A welded table carries a vibrating parts feeder and its hopper, and this rail joins the table's left front leg to its left rear leg, directly under the 20 mm top. The legs are 76 mm square tube with 550 mm between their facing sides; measured from the front leg's rear face and the top's underside, two M8 screws enter the rail's outer side 22 and 82 mm back and 38 mm down, with a 6 mm backing pad behind them, and hold a 12 mm plate with an air unit (3 kg together) that lies across the outer faces of leg and rail. Allow half the loaded machine's weight, 1.8 kN, at mid-span, and daily wiping with water and mild cleaner; 60 are needed a year.

The rail has to bridge 550 mm under the top and give the air plate a flat seat. I saw it from rectangular 304 stainless tube: two square cuts give the whole outline, and the metal stands daily wiping without paint.

The tube is 76 mm high, 51 mm wide and 5 mm in the wall, with its long side upright. The worst load bends it with 1,800 N x 550 mm / 4 = 248 N m; over a section modulus of about 21,500 mm³ that is 12 N/mm², so strength leaves a wide margin. Being narrower than the leg, it has to be set flush with the leg's outer face; the plate then touches both.

The two M8 threads lie at mid-height, where bending stresses the wall least. Five millimetres hold only four turns of thread, so the wall is tapped together with the pad behind it.

The part in build123d (millimetres):

```python
"""Left rail, about its middle: y runs to the rear, z is up, and the outer side looks toward -x.

The front leg's rear face is at y = -275 and the top's underside at z = 38. The stations of legs and screws below are counted from the feeder's axis.
"""

from build123d import *

LEG, TUBE_WALL, TUBE_R, RAIL_W = 76, 5, 8, 51  # wall and rail width
LEG_FRONT = -150
LEG_REAR = 476
TABLE_MID = (LEG_FRONT + LEG_REAR) / 2
SIDE_RAIL_L = LEG_REAR - LEG_FRONT - LEG
AIR_PLATE_SCREWS = (-90, -30)
X = Vector(1, 0, 0)
CUT = Mode.SUBTRACT
ON_END = (Align.CENTER, Align.CENTER, Align.MIN)


def facing(at, way):
    """The place at a point whose z axis looks along way."""
    return Plane(at, z_dir=way).location


def drill(places, way, d, depth):
    with Locations(*[facing(at, way) for at in places]):
        Cylinder(d / 2, depth, align=ON_END, mode=CUT)


def tube_section(width, height):
    with BuildSketch() as face:
        RectangleRounded(width, height, TUBE_R)
        RectangleRounded(width - 2 * TUBE_WALL, height - 2 * TUBE_WALL, TUBE_R - TUBE_WALL, mode=CUT)
    return face.sketch


with BuildPart() as part:
    extrude(Plane.XZ * tube_section(RAIL_W, LEG), SIDE_RAIL_L / 2, both=True)
    drill([(-RAIL_W / 2, y - TABLE_MID, 0) for y in AIR_PLATE_SCREWS], X, 8, TUBE_WALL)

result = part.part
```
